A cyclist trims cable tension by turning a knob where the casing enters the shifter. This part is the knob's threaded core.

- Shifter body: an M6 x 1 thread, 14.3 mm long, with a cable funnel directly behind it that must stay free.
- Casing: 4 mm, with ferrules up to 6 mm, which push on the part with up to 100 N.
- Cable: 1.2 mm wire runs through. A new one is pushed in from the shifter's side and must find its way unaided.
- Knob: plastic, moulded over the outer end; it must not slip. Its 1.2 mm floor lies on the thread's side.
- A coil spring, 7.2 mm inside, sits between body and knob. It is 5 mm long when fully screwed in and presses over the next 8 mm of travel; the thread must still hold there.
- Rain and road salt.
- One per shifter, 300,000 shifters a year.

Thread, hexagon and ferrule socket share one axis and step down in size, which is cold heading's natural shape. The stem is headed in C10C steel, its thread rolled, then drilled and zinc plated.

The shank is 19 mm long. Knob floor and spring take 6.2 mm, so 12.8 mm sit in the body's thread and the tip stops 1.5 mm short of the funnel. After 8 mm of adjustment, 4.8 mm of thread still hold.

The head is a hexagon 8 mm across flats and 7 mm long, which the moulded knob can't turn on. Its socket, 6.1 mm across and 5 mm deep, takes the largest ferrule and leaves 0.95 mm of wall at the flats.

A 2.5 mm bore gives the cable free passage. At the tip it opens to 4.2 mm, so a wire pushed in from the shifter is led to the middle.

CAD program (CadQuery, mm):

```python
"""Adjuster stem."""

import math
import cadquery as cq

PLAY = 0.1
FERRULE_D = 6
THREAD_D = 6
STEM_L, STEM_AF, STEM_HEAD, STEM_SOCKET, STEM_BORE, LEAD_IN = 19, 8, 7, 5, 2.5, (4.2, 2.6)  # the first lead-in is the mouth at the stem's tip; the second belongs to another part

stem = (
    cq.Workplane("XY")
    .polygon(6, 2 * STEM_AF / math.sqrt(3))
    .extrude(STEM_HEAD)
    .union(cq.Workplane("XY").circle(THREAD_D / 2).extrude(-STEM_L))
    .faces(">Z")
    .workplane()
    .cboreHole(STEM_BORE, FERRULE_D + PLAY, STEM_SOCKET)
    .faces("<Z")
    .edges(cq.selectors.RadiusNthSelector(0))
    .chamfer((LEAD_IN[0] - STEM_BORE) / 2)
)

result = stem
```
